At the end of a robot's forearm this part joins an aluminium tube, 130 mm outside and 122 mm inside, to the drive of a wrist joint whose axis z crosses the tube's axis x at right angles; the tube ends at x = -96 mm. From that crossing, the drive's flange, 115 mm across and 9 mm thick with twelve M4 screws on a 102 mm circle and a 3 mm dowel at 45° on it, seats at z = 56 mm, its 90 mm body and wiring reach back to about z = -80, the next link turns at z = 74, and a cover closes the far side at z = -100, a D of 68 mm radius with its flat end at x = 92 and M4 screws at (-44, ±44) and (78, ±57). The joint gives up to 217 N m about z and 360 N of weight hangs on it, cables come in through the tube, sealing is IP54, and 100 are needed a year.

Three openings on two crossing axes, with a cavity that widens behind the drive's and the tube's, call for a cored casting: A356 in sand, milled at each port and painted. The drum's walls are about 6 to 8 mm.

The drum follows the cover's D shape at the back and becomes round, about 67 mm in radius, at the drive. There an 11 mm thick seat holds the M4 threads round a 90 mm pilot bore. Bosses 17 mm across carry the cover's screws in 12 mm of thread.

Towards the forearm, a spigot of 121.6 mm and 50 mm long enters the tube with 0.2 mm all round for epoxy. Welding would distort the finished seats. The load at the tube's end is 217 + 360 x 0.096 = 252 N m, which gives about 0.4 MPa in the bond and 3.4 MPa in the spigot's 7.8 mm wall. Six 6 mm pins through tube and spigot back up the glue. The spigot's 106 mm bore leaves the way open for the cables.

CAD program (CadQuery, mm):

```python
"""Wrist housing."""

import math
import cadquery as cq

SEAM = 2
PILOT = 3
COLLAR_T = 12
WRIST_WALL = 6
LIP = 14
FORE_COLLAR_R = 70
WRIST_R, WRIST_NOSE, WRIST_CORNER, WRIST_CAP_Z, WRIST_RIM_Z, WRIST_NECK = 70, 94, 24, -100, 72, 96
FORE_TUBE_D = 130
FORE_TUBE_T = 4
SPIGOT_L, SPIGOT_WALL, BOND_LINE, LINK_PIN, LINK_PINS = 50, 8, 0.2, (6, 12), range(0, 360, 60)  # each tube is bonded with epoxy over its castings' spigots, and pinned
FORE_BORE = FORE_TUBE_D - 2 * FORE_TUBE_T
CAP_SCREWS = [(-44, 44), (-44, -44), (78, 57), (78, -57)]
FLANGE_D, PCD, SCREW, PIN = 115, 102, 4, (3, 10)
BODY_D, OUT_Z, SEAT_T = 90, 21, 11
BOLTS = 12
PIN_ANGLE = 45

RIM = OUT_Z - PILOT - SEAM  # how far the housing's rim stands over the reducer's seat
SEAT_Z = WRIST_RIM_Z - RIM
SEAT_BACK_Z = SEAT_Z - SEAT_T
STEP_Z = WRIST_RIM_Z - 42

# Radius of the spigot that the link's tube slips over, and of the cored way through it.
SPIGOT_R, SPIGOT_BORE_R = FORE_BORE / 2 - BOND_LINE, FORE_BORE / 2 - SPIGOT_WALL


def about_x(corners):
    """A round neck from its half section (x, radius), revolved about X."""
    points = [(corners[0][0], 0), *corners, (corners[-1][0], 0)]
    return cq.Workplane("XY").polyline(points).close().revolve(360, (0, 0, 0), (1, 0, 0))


def about_z(corners):
    """A drum from its half section (radius, z), revolved about Z."""
    points = [(0, corners[0][1]), *corners, (0, corners[-1][1])]
    return cq.Workplane("XZ").polyline(points).close().revolve(360, (0, 0, 0), (0, 1, 0))


def pocket(inset=0):
    """The wrist housings' D shape, which makes room for the wiring beside the drive."""
    r, nose = WRIST_R - inset, WRIST_NOSE - inset
    return (
        cq.Workplane("XY", origin=(0, 0, WRIST_CAP_Z))
        .moveTo(0, r)
        .threePointArc((-r, 0), (0, -r))
        .lineTo(nose - 4, -r)
        .threePointArc((nose, 0), (nose - 4, r))
        .close()
        .extrude(WRIST_RIM_Z - WRIST_CAP_Z)
        .edges("|Z")
        .edges(">X")
        .fillet(max(WRIST_CORNER - inset, 8))
    )


# The D-shaped part under the cap, and the round part over the reducer.
skin = pocket().intersect(
    about_z([(130, WRIST_CAP_Z), (130, STEP_Z - 10), (WRIST_R + 1, STEP_Z + 4), (WRIST_R - 3, WRIST_RIM_Z)])
)
skin = skin.union(
    about_x([(-WRIST_NECK, FORE_COLLAR_R), (-WRIST_NECK + 16, FORE_COLLAR_R), (-50, FORE_COLLAR_R - 5), (0, FORE_COLLAR_R - 12)])
)

hollow = pocket(WRIST_WALL).intersect(
    about_z([(130, WRIST_CAP_Z - 1), (130, STEP_Z - 18), (WRIST_R - WRIST_WALL - 1, STEP_Z - 3), (WRIST_R - WRIST_WALL - 2, SEAT_BACK_Z)])
)
cap_bosses = (
    cq.Workplane("XY", origin=(0, 0, WRIST_CAP_Z - 1))
    .pushPoints(CAP_SCREWS)
    .circle(17 / 2)
    .extrude(LIP + 4)
)
hollow = hollow.cut(cap_bosses)  # bosses for the cap's screws

room = (
    about_x([(-WRIST_NECK, SPIGOT_BORE_R), (-WRIST_NECK + COLLAR_T, 59), (-50, 58), (0, 51)])
    .cut(about_z([(90, SEAT_BACK_Z), (100, WRIST_RIM_Z)]))
    .union(hollow)
)

casting = skin.cut(room)

# drive seat
casting = casting.cut(
    about_z([
        (BODY_D / 2, SEAT_BACK_Z - 1),
        (BODY_D / 2, SEAT_Z - 0.5),
        (BODY_D / 2 + 0.5, SEAT_Z),
        (FLANGE_D / 2 + 1, SEAT_Z),
        (FLANGE_D / 2 + 1, WRIST_RIM_Z),
    ])
)
seat = cq.Workplane("XY", origin=(0, 0, SEAT_Z))
pin_at = (PCD / 2 * math.cos(math.radians(PIN_ANGLE)), PCD / 2 * math.sin(math.radians(PIN_ANGLE)))
casting = casting.cut(seat.polarArray(PCD / 2, 0, 360, BOLTS).circle(SCREW / 2).extrude(-(SEAT_T + 1)))
casting = casting.cut(seat.pushPoints([pin_at]).circle(PIN[0] / 2).extrude(-PIN[1] / 2))

# cap seat
casting = casting.cut(
    cq.Workplane("XY", origin=(0, 0, WRIST_CAP_Z)).pushPoints(CAP_SCREWS).circle(4 / 2).extrude(LIP - 2)
)

# tube spigot
spigot_end = -WRIST_NECK - SPIGOT_L
spigot = (
    cq.Workplane("XY")
    .polyline([
        (-WRIST_NECK, SPIGOT_BORE_R),
        (-WRIST_NECK, SPIGOT_R),
        (spigot_end + 1.5, SPIGOT_R),
        (spigot_end, SPIGOT_R - 1.5),
        (spigot_end, SPIGOT_BORE_R),
    ])
    .close()
    .revolve(360, (0, 0, 0), (1, 0, 0))
)
pin_hole = (
    cq.Workplane("XY", origin=(-WRIST_NECK - SPIGOT_L / 2, 0, SPIGOT_R - SPIGOT_WALL - 1))
    .circle(LINK_PIN[0] / 2)
    .extrude(SPIGOT_WALL + 2)
)
for angle in LINK_PINS:
    spigot = spigot.cut(pin_hole.rotate((0, 0, 0), (1, 0, 0), angle))

result = casting.union(spigot)
```
